This lid closes the battery opening on a survey drone's nose. Dimensions are in mm: x from the centreline, y aft, z up.

- Opening: a smooth curve, mirrored about the centreline, through (x, y) 0,86; 17,104; 34,160; 48,240; 56,340; 57,440; 45,500; 0,520.
- Outer surface: continues the nose. Sections are superellipses, exponent 2.3 above the widest line. As y/half width/widest z/crown z: 85/21/230/246, 110/37/235/269, 160/58/247/302, 230/76/263/333, 320/90/280/351, 420/98/294/358, 540/101/303/362. Near the lid's rear corners the wing's shoulder blends in and lifts the surface off these sections, by about 0.7 at x 45, y 500; the model includes this.
- A ledge runs 1.8 below that surface.
- On the centreline at y 97 and 503, M4 threads begin 3.2 below the surface, in wells 15 wide.
- Under the lid's rear edge the nose has a notch for a fingernail, to lift the lid by: 16 wide, from y 516 to 526, and 3.5 deep from the surface.

Suction reaches 20 N at 100 km/h. Crews open it at every battery change, in sun or light rain. We need 40 a year.

The lid curves both ways, and 40 a year do not repay a mould. It is printed in PA12 powder, then filled, sanded and painted.

The shell is 1.6 mm thick. Over a ledge 1.8 mm down, that leaves 0.2 mm for paint. The outline is 0.5 mm inside the opening all round, so the painted lid drops in freely.

The lid does not rest on the ledge. Two 10 mm pads reach 3.2 mm down to the threaded seats, so the screws clamp solid nylon and do not bend the shell. The pads stand 0.2 mm proud, which gives each screw head a flat face on the curved nose. Their 5 mm holes leave an M4 screw 0.5 mm of play on each side.

Each screw holds about 10 N of the suction. The shell is open underneath, so loose powder falls out.

The model, in CadQuery:

```python
"""Front hatch."""

import math
import cadquery as cq

POD_ROWS = [(70, 0, 227, 227, 227), (85, 21, 217, 246, 230), (110, 37, 212, 269, 235), (160, 58, 207, 302, 247), (230, 76, 203, 333, 263),
            (320, 90, 201, 351, 280), (420, 98, 200, 358, 294), (540, 101, 200, 362, 303), (700, 101, 200, 367, 305), (850, 99, 200, 362, 303),
            (950, 91, 201, 359, 299), (1030, 72, 214, 349, 294), (1075, 53, 236, 335, 290), (1105, 37, 254, 322, 288), (1135, 0, 288, 288, 288)]
POD_FULLNESS = (2.3, 3.2)  # above and below the widest line; 2 is an ellipse
SHOULDER_ROWS = [(-40, -42, 26), (0, 4, 24), (40, 42, 62), (90, 73, 150), (130, 108, 210), (180, 175, 270), (230, 243, 90), (270, 282, 40),
                 (320, 318, 26), (360, 364, 24), (400, 402, 62)]
POD_WALL = 1.6
ROOT_WALL = 3
FRONT_HATCH = [(0, 86), (17, 104), (34, 160), (48, 240), (56, 340), (57, 440), (45, 500), (0, 520)]  # half of the outline
HATCH_FLOOR = 238  # a height below the hatch
HATCH_SCREW_Y = (97, 503)
HATCH_GAP = 0.5
HATCH_PAD = 3.2
WING_FOIL = (0.12, 0.04, 1.05)
ROOT_X, TE_Y, TE_Z, DIHEDRAL, INCIDENCE = 168, 923, 312, 0.85, 4.7
ROOT_CHORD = 313
X = cq.Vector(1, 0, 0)
Z = cq.Vector(0, 0, 1)


def sin(degrees):
    return math.sin(math.radians(degrees))


def cos(degrees):
    return math.cos(math.radians(degrees))


def spot(at, point):
    return cq.Vector(*(at * cq.Location(point)).toTuple()[0])


def flip(v):
    return cq.Vector(-v.x, v.y, v.z)


def smooth(xs, ys, x):
    """The value at x of a curve that passes through the given ones and never overshoots them."""
    def slope(i):
        rates = [(ys[j + 1] - ys[j]) / (xs[j + 1] - xs[j]) for j in (i - 1, i) if 0 <= j < len(xs) - 1]
        return 2 * rates[0] * rates[-1] / (rates[0] + rates[-1]) if rates[0] * rates[-1] > 0 else 0
    k = min(max(sum(v <= x for v in xs) - 1, 0), len(xs) - 2)
    h = xs[k + 1] - xs[k]
    t = (x - xs[k]) / h
    return (1 + 2 * t) * (1 - t) ** 2 * ys[k] + t * (1 - t) ** 2 * h * slope(k) + t * t * (3 - 2 * t) * ys[k + 1] + t * t * (t - 1) * h * slope(k + 1)


def foil(t, chord, shape, inset=0):
    """A point of a NACA four-digit section whose trailing edge is the origin; t runs from -1 (lower edge) over 0 (nose) to 1."""
    if inset:
        along = (foil(t + 1e-4, chord, shape) - foil(t - 1e-4, chord, shape)).normalized()
        return foil(t, chord, shape) + along.cross(X) * inset
    thick, camber, edge = shape
    u = t * t
    half = 5 * thick * chord * (0.2969 * abs(t) - 0.126 * u - 0.3516 * u ** 2 + 0.2843 * u ** 3 - 0.1036 * u ** 4) + edge * u
    line = camber * chord * ((0.8 * u - u * u) / 0.16 if u < 0.4 else (0.2 + 0.8 * u - u * u) / 0.36)
    return cq.Vector(0, (u - 1) * chord, line + (half if t > 0 else -half))


# left wing: X along the span from the root's trailing edge
WING = (cq.Location((ROOT_X, TE_Y, TE_Z))
        * cq.Location((0, 0, 0), (0, 1, 0), -DIHEDRAL)
        * cq.Location((0, 0, 0), (1, 0, 0), -INCIDENCE))


def pod_rows(inset):
    """The rows' columns, moved in by inset; stations as angles from nose to tail, which rounds both ends."""
    first, last = POD_ROWS[0], POD_ROWS[-1]
    rows = [(first[0] + 1.6 * inset, *first[1:])]
    for a, row, b in zip(POD_ROWS, POD_ROWS[1:], POD_ROWS[2:]):
        w, low, high = (inset * math.hypot(1, (b[i] - a[i]) / (b[0] - a[0])) for i in (1, 2, 3))
        rows.append((row[0], row[1] - w, row[2] + low, row[3] - high, row[4]))
    ys, *columns = zip(*rows, (last[0] - inset, *last[1:]))
    return ys[0], ys[-1], [math.acos(1 - 2 * (y - ys[0]) / (ys[-1] - ys[0])) for y in ys], columns


def pod_row(y, inset=0):
    y0, y1, angles, columns = pod_rows(inset)
    return [smooth(angles, column, math.acos(min(max(1 - 2 * (y - y0) / (y1 - y0), -1), 1))) for column in columns]


def pod_side(p, q, inset):
    """A point of the pod's left side. The side is mapped on a disc: p from nose to tail, q from keel to crown."""
    y0, y1 = pod_rows(inset)[:2]
    y = y0 + (y1 - y0) * (p + 1) / 2
    half, keel, crown, mid = pod_row(y, inset)
    up = min(max(q / max(1 - p * p, 1e-12) ** 0.5, -1), 1)
    out = (1 - up * up) ** 0.5
    n, high = (POD_FULLNESS[0], crown - mid) if up > 0 else (POD_FULLNESS[1], mid - keel)
    swell = (out ** n + abs(up) ** n) ** (-1 / n)
    return cq.Vector(half * out * swell, y, mid + high * up * swell)


def shoulder_line(angle, inset, steps=15):
    """Points from one point of the wing root, down the blend and over the pod's side, to the centre plane."""
    part = ((1 + cos(angle)) / 2) ** 1.25
    edge = min(1, 12 * (1 - part) ** 0.5)  # closes the trailing edge
    root = foil(math.copysign((part * (0.9 if inset else 1)) ** 0.5, 180 - angle), ROOT_CHORD, (*WING_FOIL[:2], WING_FOIL[2] * edge), inset)
    if inset:
        middle = foil(0.9 ** 0.5, ROOT_CHORD, (0, WING_FOIL[1], 0)).z
        root = cq.Vector(-ROOT_WALL, root.y, middle + (root.z - middle) * edge)
    root = spot(WING, root)
    y0, y1 = pod_rows(inset)[:2]
    _, _, crown, mid = pod_row(root.y, inset)
    p, up = 2 * (root.y - y0) / (y1 - y0) - 1, (root.z - mid) / (crown - mid)
    q = up / math.hypot(up, (1 - abs(up) ** POD_FULLNESS[0]) ** (1 / POD_FULLNESS[0])) * (1 - p * p) ** 0.5
    angles, *columns = zip(*SHOULDER_ROWS)
    bearing, reach = (smooth(angles, column, angle) for column in columns)

    def side(s):
        return pod_side(p + (cos(bearing) - p) * sin(s), q + (sin(bearing) - q) * sin(s), inset)

    marks = range(0, 91, 2)
    fine = [side(s) for s in marks]
    run = [0]
    for a, b in zip(fine, fine[1:]):
        run.append(run[-1] + (b - a).Length)
    share, points = min(reach / run[-1], 1), []
    for k in range(steps + 1):
        gone = share * (k / steps) ** 2 + (1 - share) * (k / steps) ** 3.5
        point = side(smooth(run, marks, gone * run[-1]))
        blend = max(1 - (gone / share) ** 0.5, 0) ** 2
        points.append(cq.Vector(point.x + (root.x - point.x) * blend if k < steps else 0, point.y, point.z))
    return points


def pod_body(inset=0):
    """Pod and shoulders as one loft from the left wing root to the right."""
    left = list(zip(*(shoulder_line(angle, inset) for angle in range(0, 360, 5))))
    loops = [list(loop) for loop in left] + [[flip(p) for p in loop] for loop in left[-2::-1]]
    return cq.Solid.makeLoft([
        cq.Wire.assembleEdges([cq.Edge.makeSpline(loop, periodic=True, parameters=list(range(len(loop) + 1)))])
        for loop in loops
    ])


def on_crown(y):
    slope = pod_row(y - 1)[2] - pod_row(y + 1)[2]
    return cq.Plane(origin=(0, y, pod_row(y)[2]), xDir=(1, 0, 0), normal=(0, slope, 2))


def hatch_prism(outline, grow, floor):
    """The hatch's outline, wider by grow, from the height floor upward."""
    points = [cq.Vector(x, y, 0) for x, y in outline] + [cq.Vector(-x, y, 0) for x, y in outline[-2:0:-1]]
    edge = cq.Edge.makeSpline(points, periodic=True)
    grown = [edge.positionAt(k / 60) + edge.tangentAt(k / 60).cross(Z) * grow for k in range(60)]
    return (
        cq.Workplane("XY", origin=(0, 0, floor))
        .spline([(p.x, p.y) for p in grown], periodic=True, parameters=list(range(61)), makeWire=True)
        .extrude(400 - floor)
    )


seats = [on_crown(y) for y in HATCH_SCREW_Y]

lid = hatch_prism(FRONT_HATCH, -HATCH_GAP, HATCH_FLOOR).intersect(cq.Workplane(obj=pod_body()))
lid = lid.cut(cq.Workplane(obj=pod_body(POD_WALL)))
for seat in seats:
    lid = lid.union(cq.Workplane(seat).workplane(offset=-HATCH_PAD).circle(10 / 2).extrude(HATCH_PAD + 0.2))
for seat in seats:
    lid = lid.cut(cq.Workplane(seat).workplane(offset=-5).circle(5 / 2).extrude(6))

result = lid
```
